At its left end the camshaft of a spring-driven circuit breaker turns in a drawn-cup needle bearing, 32 mm outside and 12 long, which this part holds at a 38 mm hole in a 4 mm steel partition. Measured from the partition's left face, the shaft's crank has its inner face 4 mm to the left and a thrust washer, 37 mm across, has its face 8.5 mm to the right; the part stands between the two and locates the shaft endways with about 0.5 mm of play. In a closing the cam loads the shaft with about 2 kN, 70 mm from the far bearing of a 120 mm span, so 1.2 kN arrives here, 10,000 times; the seat must line up with the far one in the same welded frame, and 3,000 parts are needed a year.

The partition is only 4 mm thick, a third of the bearing's length, so the cup needs a ring round it. The ring is turned from S235, which welds readily to the partition.

Crank and washer stand 12.5 mm apart. The ring is 12 mm long and reaches 3.75 mm to the left of the partition's face and 8.25 to the right, which leaves 0.25 mm at each end. Its end faces thus limit the shaft's travel both ways.

A 37.8 mm spigot passes through the hole, and a 40 mm shoulder rests on the partition's right face and sets the depth. The bore is finished at 31.98 mm after welding, in line with the far seat, because weld shrinkage would spoil a bore made earlier. It holds the cup by a press fit.

The bore's chamfers take 0.8 mm at each end, so 10.4 mm of the seat bear. The load is light for it: 1,200 N / (32 x 10.4 mm) = 3.6 MPa. About 2.9 mm of wall remains in the spigot.

CAD program (FreeCAD, mm):

```python
"""Cam housing."""

import FreeCAD as App
import Part
from FreeCAD import Vector

PLATE = 4
INNER_X = 46
PLAY = 0.5  # the camshaft's, endways, both ends together
RACE_L = (12.5, 20.5)
CAM_BEARING_L = RACE_L[0] - PLAY
CRANK_T = 16
CRANKS_X = (26, 185)


def boss(d, z):
    """A cylinder between two heights."""
    return Part.makeCylinder(d / 2, z[1] - z[0], Vector(0, 0, z[0]))


def rims(shape):
    """The round edges at both ends of a turned piece."""
    circles = [e for e in shape.Edges if isinstance(e.Curve, Part.Circle)]
    heights = [e.CenterOfMass.z for e in circles]
    ends = (min(heights), max(heights))
    return [e for e in circles if any(abs(e.CenterOfMass.z - z) < 1e-4 for z in ends)]


TIGHT = 0.02  # the seat is so much under the bearing cup's size
CAM_SEAT = 32 - TIGHT

out = INNER_X - CRANKS_X[0] - CRANK_T - PLAY / 2
housing = boss(37.8, (-out, PLATE)).fuse(boss(40, (PLATE, CAM_BEARING_L - out)))
housing = housing.cut(boss(CAM_SEAT, (-700, 700))).removeSplitter()
housing = housing.makeChamfer(0.8, rims(housing))

result = housing
Part.show(result)
```
